- Holds the right-hand camera of a stereo pair on a rover's tilting head.
- Seat: a face 50 mm wide that slopes outward and down at 45° for 44 mm. Distances run down from its upper edge. Four M3 threads lie 20 mm to either side of the middle, at 14 and 24 mm. One more, for a cable clip, lies 20 mm behind the middle, at 36 mm.
- Camera: a 29 mm cube, 95 g, with two M3 threads 18 mm apart in one side. That side must stand upright and face the mast. The lens looks straight ahead, in front of the cube.
- The two cameras should be at least 200 mm apart. The seat's upper edge is 54 mm from the head's middle.
- Load: the camera's weight and the shaking of rough ground.
- Two a year.

A 45° seat and an upright camera need just one 45° bend, so this is a single piece of 3 mm 5052, laser-cut and bent. The sloping part runs 56 mm down from the seat's upper edge. That carries the camera's centre to about 112 mm from the head's middle, which sets the pair about 225 mm apart.

The plate is 60 mm wide on the slope, wider than its seat, and has four 3.4 mm holes over the seat's threads. Four more lie further down, and one of them takes the cable clip.

Past the bend an upright cheek hangs down 70 mm. The camera's two holes are in it, one above the other, 18 mm apart. From 12 mm below the bend the cheek's front edge is cut back to 42 mm of width, well behind the lens. At 3 mm thick it is stiff for a 95 g camera.

CAD program (build123d, mm):

```python
"""Right camera bracket."""

from math import hypot
from build123d import *

CLEAR = {3: 3.4, 4: 4.5, 5: 5.5, 6: 6.6}  # ISO 273, medium
BRACKET_T, BRACKET_HALF, BRACKET_SLOPE, BRACKET_DROP = 3, 30, 56, 70
BRACKET_SCREWS, BRACKET_SPARE = [(u, v) for u in (-20, 20) for v in (14, 24)], [(u, v) for u in (-20, 20) for v in (36, 47)]
CAMERA_AT = (9, 24)
CAMERA_SCREWS = [(-8, -9), (-8, 9)]
X = Vector(1, 0, 0)
Z = Vector(0, 0, 1)
DOWN = (Align.CENTER, Align.CENTER, Align.MAX)


def on(origin, normal=Z, x=X):
    return Plane(origin=origin, x_dir=x, z_dir=normal)


def level(z):
    return Plane.XY.offset(z)


def outline(points, corner=fillet):
    """A polygon; a third number rounds or chamfers that corner."""
    turn = sum(a[0] * b[1] - a[1] * b[0] for a, b in zip(points, points[1:] + points[:1]))
    with BuildSketch() as sketch:
        Polygon(*[p[:2] for p in (points if turn > 0 else points[::-1])], align=None)
        for x, y, size in (p for p in points if len(p) == 3):
            corner(sketch.vertices().sort_by_distance((x, y, 0))[0], size)
    return sketch.sketch


def oblong(x0, x1, y0, y1, radius=0):
    return [(x, y, radius) if radius else (x, y) for x, y in ((x0, y0), (x1, y0), (x1, y1), (x0, y1))]


def prism(points, length, plane=Plane.XY, mode=Mode.ADD):
    extrude(plane * outline(points), length, dir=plane.z_dir, mode=mode)


def drilled(plane, points, diameter, depth):
    with Locations(*[plane.location * Pos(*p) for p in points]):
        Cylinder(diameter / 2, depth, align=DOWN, mode=Mode.SUBTRACT)


def bend_planes(parent, start, end, angle, thickness, radius):
    """Root, bend axis and underside of a flange on an edge that has its sheet to the right."""
    a, b = parent.from_local_coords(start), parent.from_local_coords(end)
    root = on((a + b) / 2, parent.z_dir, b - a)
    height = thickness + radius if angle > 0 else -radius
    return root, Axis(root.origin + root.z_dir * height, root.x_dir * angle), Plane(root.location * Pos(0, 0, height) * Rot(angle, 0, 0) * Pos(0, 0, -height))


def flange(parent, start, end, angle, thickness, radius, shape):
    """Bends a flange up from an edge. shape is its length or its outline, from the middle of that edge."""
    root, axis, plane = bend_planes(parent, start, end, angle, thickness, radius)
    half = hypot(end[0] - start[0], end[1] - start[1]) / 2
    revolve(on(root.origin, -root.y_dir, root.x_dir) * outline(oblong(-half, half, 0, thickness)), axis, abs(angle))
    prism(shape if isinstance(shape, list) else oblong(-half, half, 0, shape), thickness, plane)
    return plane


BRACKET_BEND = (Plane.XY, (-BRACKET_HALF, BRACKET_SLOPE), (BRACKET_HALF, BRACKET_SLOPE), -45, BRACKET_T, 4)


def make_left_camera_bracket():
    half = BRACKET_HALF
    with BuildPart() as part:
        prism([(-half, -2, 2), (half, -2, 2), (half, BRACKET_SLOPE), (-half, BRACKET_SLOPE)], BRACKET_T)
        cheek = flange(*BRACKET_BEND, [(-half, 0), (half, 0), (half, 12, 2), (12, 12, 2), (12, BRACKET_DROP, 2), (-half, BRACKET_DROP, 2)])
        drilled(level(BRACKET_T), BRACKET_SCREWS + BRACKET_SPARE, CLEAR[3], BRACKET_T)
        drilled(cheek.offset(BRACKET_T), [(CAMERA_AT[0] + x, CAMERA_AT[1] + y) for x, y in CAMERA_SCREWS] + [(-22, 60), (5, 60)], CLEAR[3], BRACKET_T)
    return part.part


piece = make_left_camera_bracket()

with BuildPart() as part:
    add(piece)
    mirror(about=Plane.YZ, mode=Mode.REPLACE)

result = part.part
```
